A vertical ball screw hangs from this block, which must hold its bearings and pass the thrust to an upright plate. The drive pushes or pulls with up to 250 N.

Take the screw's axis as x = y = 0 and the plate's top edge as z = 0. The plate's face is at y 36, with clearance holes for M4 at x ±19, z -6 and -18. The bearings are two 608s (8 x 22 x 7) with a shim of about 0.5 mm between their outer rings; a locknut on the screw, above them, draws their inner rings together. A flat top plate will close the block at z 0 and clamp the outer rings; its M4 holes are at x ±20, y -9 and 15. Below the bearings the screw is 12 mm thick.

A sheet cover surrounds it, with inner faces at x ±28 and y -16. The moving nut's screw heads rise to z -26. Two guide rails on the plate's face, 9 mm wide and 6.5 high at x ±15.5, end at z -25. Dry indoor use; 300 machines a year.

Both bearings should share one bore, so that they line up without adjustment. I mill the block from 6061 bar and bore the seat from above in one cut: 22 mm across and 14.5 deep, which is two bearings and the shim. Below it an 18 mm hole leaves a 2 mm shoulder under the outer ring and 3 mm of air round the screw.

The block is 55 mm wide, 51 deep and 24 high. It clears the cover by 0.5 mm at the sides and 1 mm in front, the nut's screws by 2 mm and the rails' ends by 1 mm.

The thrust acts 36 mm from the plate: 250 x 36 = 9,000 N mm. With the block tipping on its edge, the farther pair of screws takes 9,000 x 18 / (2 x (6² + 18²)) = 225 N each, well within an M4. These threads are 11.5 mm deep, since they are cut in aluminium. Four more in the top take the closing plate.

The model, in FreeCAD:

```python
"""Thrust block. Holds the ball screw's pair of bearings; the top plate clamps their outer rings on the shim, and the locknut takes up their play"""

import math
import FreeCAD as App
import Part
from FreeCAD import Vector

UP = Vector(0, 0, 1)
BACK = Vector(0, 1, 0)


def pm(half, middle=0):
    """Two places, one each side of a middle."""
    return middle - half, middle + half


def grid(x, y, z):
    """Every point that the given coordinates make; each is one number or several."""
    xs, ys, zs = (v if isinstance(v, tuple) else (v,) for v in (x, y, z))
    return [Vector(a, b, c) for a in xs for b in ys for c in zs]


PITCH = {2.5: 0.45, 3: 0.5, 4: 0.7, 5: 0.8, 6: 1, 8: 1.25}
LEAD_IN = 0.3
NECK_HALF = 28
SCREW_Y = -36
THRUST_H, THRUST_BORE, THRUST_BEARING_W = 24, 22, 7  # two 608 bearings
THRUST_SHIM_T = 0.5  # between the outer rings, chosen at assembly so that they fill the seat
THRUST_DEPTH = 2 * THRUST_BEARING_W + THRUST_SHIM_T
THRUST_SCREWS = grid(pm(19), -SCREW_Y, (-18, -6))
TOP_SCREWS = grid(pm(20), (-9, 15), 0)


def drill(shape, points, way, d, depth):
    return shape.cut([Part.makeCylinder(d / 2, depth, p, -way) for p in points])


def cone(shape, points, way, d, below=0, angle=90):
    """A countersink or a drill's point, d across where it starts."""
    depth = d / 2 / math.tan(math.radians(angle / 2))
    return shape.cut([Part.makeCone(d / 2, 0, depth, p - way * below, -way) for p in points])


def tap(shape, points, way, size, depth):
    """A blind thread, with the tap drill's hole running on beyond it."""
    core, deeper = round(size - PITCH[size], 2), depth + 2 * PITCH[size]
    shape = drill(shape, points, way, size, depth)
    shape = drill(shape, points, way, core, deeper)
    return cone(shape, points, way, core, deeper, 140)


def ream(shape, points, way, d, depth):
    shape = drill(shape, points, way, d, depth)
    return cone(shape, points, way, d + 2 * LEAD_IN)


def rounded(a, b, c, radius):
    """A block between pairs of coordinates, with round upright edges."""
    block = Part.makeBox(a[1] - a[0], b[1] - b[0], c[1] - c[0], Vector(a[0], b[0], c[0]))
    upright = [e for e in block.Edges if e.BoundBox.ZLength > (c[1] - c[0]) / 2]
    return block.makeFillet(radius, upright)


part = rounded(pm(NECK_HALF - 0.5), (-15, -SCREW_Y), (-THRUST_H, 0), 2)
part = drill(part, [Vector(0, 0, 0)], UP, 18, THRUST_H)
part = ream(part, [Vector(0, 0, 0)], UP, THRUST_BORE, THRUST_DEPTH)
part = tap(part, TOP_SCREWS, UP, 4, 10)
part = tap(part, THRUST_SCREWS, BACK, 4, 11.5)

result = part
Part.show(result)
```
